The column of a lifting robot has two hollow posts, 2,085 mm high. Each has a front bar of 50 × 25 mm and a back bar of 50 × 20 mm, 75 mm apart, which must be tied together on both sides over the full height so that they bend as one. The arm loads the pair of posts with 1.7 kN m, and stiffness matters more than strength. On the posts' outer sides, cable hangers are held by M5 screws 600 and 1,500 mm above the foot, 25 mm behind the front bar. The posts are stress-relieved at 600 °C, so they may not trap air. Forty of these parts are needed a year.

The bars fix the height and the 75 mm width, so what is left to choose is the thickness and the holes. A full plate ties the bars without a break, where lacing would leave them to bend between its joints.

I use 10 mm S235, cut by laser and welded to both bars. The finished post then has about 6.1 million mm⁴, and half of the 1.7 kN m stresses it to only 9 MPa, so the steel works for stiffness as asked.

The same thickness gives the hangers' M5 screws 10 mm of thread, two diameters, with no nut inside a closed post. Both holes go right through. On the outer sides they hold the hangers; on the inner sides they stay open and let the air out in the furnace. All four sides can therefore be one part. The tops are faced together with the rest of the post after welding. The model shows the finished height, so the laser cuts each side 3 mm longer, at 2,088 mm.

The model, in FreeCAD:

```python
"""Post side, at its finished height. It stands on the foot at z = 0, with the middle of its width on y = 0 and the front bar toward -y.
SEAT_Y (the front bar's front face) and POST_CLIP_Y are measured from the axis that the column turns on."""

import FreeCAD as App
import Part
from FreeCAD import Vector

RIGHT = Vector(1, 0, 0)

COLUMN_H = 2085
SEAT_Y = -100
SEAT_BAR_T = 25
SIDE_W = 75
SIDE_T = 10
POST_CLIP_Y, POST_CLIP_ZS = -50, (600, 1500)

SIDE_Y = SEAT_Y + SEAT_BAR_T + SIDE_W / 2

side = Part.makeBox(SIDE_T, SIDE_W, COLUMN_H, Vector(-SIDE_T / 2, -SIDE_W / 2, 0))
for z in POST_CLIP_ZS:  # cable hangers outside, vents inside
    side = side.cut(Part.makeCylinder(5 / 2, SIDE_T, Vector(-SIDE_T / 2, POST_CLIP_Y - SIDE_Y, z), RIGHT))

result = side
Part.show(result)
```
